Design the shaft that joins a toy robot's wheel to its last gear; 100,000 are needed a year. Distances run outward from the motor's face. A plastic bearing with a 3.1 mm bore ends at 6.0 mm. The gear has a 3.97 mm bore and a 2.9 mm long hub, which must sit from 7.1 to 10.0 mm. A cover, added after the gear, has a 3.6 mm bearing bore from 10.1 to 12.1 mm. The wheel goes on last: its hub spans 12.4 to 19.3 mm, with a bore of 2.46 mm at its tightest, and its tread is centred at 17 mm. The shaft carries 23 mN m and up to 5.7 N at the tread, and may float 0.2 mm endwise.

Everything goes on from the outer end, so each step is thinner than the one before it: collar 5.5 mm, gear seat 4 mm, journal 3.5 mm, wheel seat 2.5 mm. A 3 mm journal lies on the collar's inner side. Gear and wheel are each pressed against a shoulder, which sets their place without a gauge.

The two seats are knurled to carry the torque in plastic hubs. Neither knurl touches a bearing: the gear seat stops before the cover, and the wheel seat passes a 3.6 mm bore with room to spare.

The collar starts at 6.1 mm, 0.1 mm off the inner bearing. The gear's hub leaves another 0.1 mm at the cover.

With 5.7 N on the tread, the wheel seat bends by 5.7 × 4.6 = 26 N mm at its shoulder, or 17 MPa, so soft heading steel is enough. Heading forms the collar and the steps without chips, and zinc plating stops rust.

The model, in CadQuery:

```python
"""Wheel shaft. Knurled under the gear and under the wheel, each of which stops on a shoulder; no knurl passes through a bore that it could touch. The knurls are not drawn: both seats are smooth in the model."""

import cadquery as cq

LEAD_IN = 0.3
TRACK = 72
CASE_X = 19
CASE_H = 10.1
BULL_Z = 7.1
SHAFT_D, SHAFT_COLLAR_D, SHAFT_COLLAR_H, SHAFT_L = 3, 5.5, 1, 19.3
GEAR_SEAT_D, JOURNAL_D, WHEEL_SEAT_D, END_PLAY = 4, 3.5, 2.5, 0.1  # each step of the shaft is thinner than the one before
WHEEL_Z, WHEEL_HUB = TRACK / 2 - CASE_X, 4.6
SHAFT_PROFILE = [(0, 0), (SHAFT_D / 2 - LEAD_IN, 0), (SHAFT_D / 2, LEAD_IN), (SHAFT_D / 2, BULL_Z - SHAFT_COLLAR_H), (SHAFT_COLLAR_D / 2, BULL_Z - SHAFT_COLLAR_H), (SHAFT_COLLAR_D / 2, BULL_Z), (GEAR_SEAT_D / 2, BULL_Z),
                 (GEAR_SEAT_D / 2, CASE_H - 0.5), (JOURNAL_D / 2, CASE_H - END_PLAY), (JOURNAL_D / 2, WHEEL_Z - WHEEL_HUB), (WHEEL_SEAT_D / 2, WHEEL_Z - WHEEL_HUB), (WHEEL_SEAT_D / 2, SHAFT_L - LEAD_IN), (WHEEL_SEAT_D / 2 - LEAD_IN, SHAFT_L), (0, SHAFT_L)]

result = cq.Workplane("XZ").polyline(SHAFT_PROFILE).close().revolve(360, (0, 0, 0), (0, 1, 0))
```
